- A stiff backing for the limber blade of a swimmer's paddle. It supports the blade on the power stroke and lets it peel away on the return.
- Datum: the paddle's hinge axis, X rearward, Z outward.
- The blade is 0.1 mm film, 4 mm wide. It rises at X −4.9, bends 40 degrees rearward at Z 7 and runs on for 10 mm. The arm lies ahead of it.
- Both feet share a channel in the paddle's block: 4.1 mm wide, 0.45 mm deep, its top at Z −0.35, open at the front at X −5.3. At the rear it runs into the groove for the hinge's sleeve, which is 2.45 mm in diameter and lies on the hinge axis. The feet must stop short of the sleeve.
- The arm is also the forward stop, at about 30 degrees. It meets the edge of an opening 8 mm ahead of the hinge; the wall there lies between Z 3.3 and 5.
- Torque up to 0.12 N mm, in water, three to five strokes a second. Yearly need: 20.

Next to the blade the arm must feel rigid, yet it has only what the film leaves of the channel: 0.35 mm. In the same material that is (0.35/0.1)³ = 43 times as stiff. PET sheet suits this: it cuts cleanly on the laser, bends hot and doesn't soak. It is bent hardest at the stop, where the full 0.12 N mm presses the knee on the wall with 0.12 / 3.7 = 0.032 N. The lower bend lies 6.4 mm below that point, so it sees 0.032 × 6.4 / (4 × 0.35² / 6) = 2.5 MPa, which is little for PET.

The strip is 4 mm wide like the blade and follows its face through foot, stem and knee, with 0.6 mm bends on the shared face so that the two nest. It ends 2 mm past the knee. That backs the blade where it would fold first and leaves the rest free to bend.

Swung 29 degrees forward, the knee is 3.7 mm above the hinge and nearly 8 mm ahead of it. So it lands on the edge of the wall and stops the paddle without any extra part.

CAD program (OpenSCAD, mm):

```openscad
// Paddle arm. Lies ahead of the blade, backs it on the power stroke, and is the paddle's forward stop.

$fn = 96;

GLUE = 0.05;  // play across a small glued seat
SLEEVE_D = 2.45;
GROOVE_R = (SLEEVE_D + GLUE) / 2;
GROOVE_DEPTH = 0.9;
HOLDER_TOP = GROOVE_DEPTH - GROOVE_R;
BLADE_W = 4;
BLADE_T = 0.1;
BLADE_SWEEP = 40;
ARM_T = 0.35;
ARM_L = 2;  // beyond the knee
PADDLE_BEND_R = 0.6;  // the bends, the stem and the knee are on the face where the blade lies on its arm
STEM_X = -4.9;
KNEE_Z = 7;
FOOT_END = -1.3;
FOOT_Z = HOLDER_TOP - BLADE_T;

tip = [STEM_X + ARM_L * sin(BLADE_SWEEP), KNEE_Z + ARM_L * cos(BLADE_SWEEP)];

function arc(centre, r, from, to) =
    let (steps = ceil(abs(to - from) * $fn / 360))
    [for (i = [0:steps])
        let (a = from + (to - from) * i / steps)
        centre + r * [cos(a), sin(a)]];

// one face of the strip from foot to tip, depth behind the blade's face
function face(depth) = concat(
    [[FOOT_END, FOOT_Z - depth]],
    arc([STEM_X + PADDLE_BEND_R, FOOT_Z + PADDLE_BEND_R],
        PADDLE_BEND_R + depth, 270, 180),
    arc([STEM_X + PADDLE_BEND_R, KNEE_Z - PADDLE_BEND_R * tan(BLADE_SWEEP / 2)],
        PADDLE_BEND_R + depth, 180, 180 - BLADE_SWEEP),
    [tip + depth * [-cos(BLADE_SWEEP), sin(BLADE_SWEEP)]]
);

function reversed(points) = [for (i = [len(points) - 1:-1:0]) points[i]];

module strip() {
    rotate([90, 0, 0])
        linear_extrude(height = BLADE_W, center = true)
            polygon(concat(face(0), reversed(face(ARM_T))));
}

strip();
```
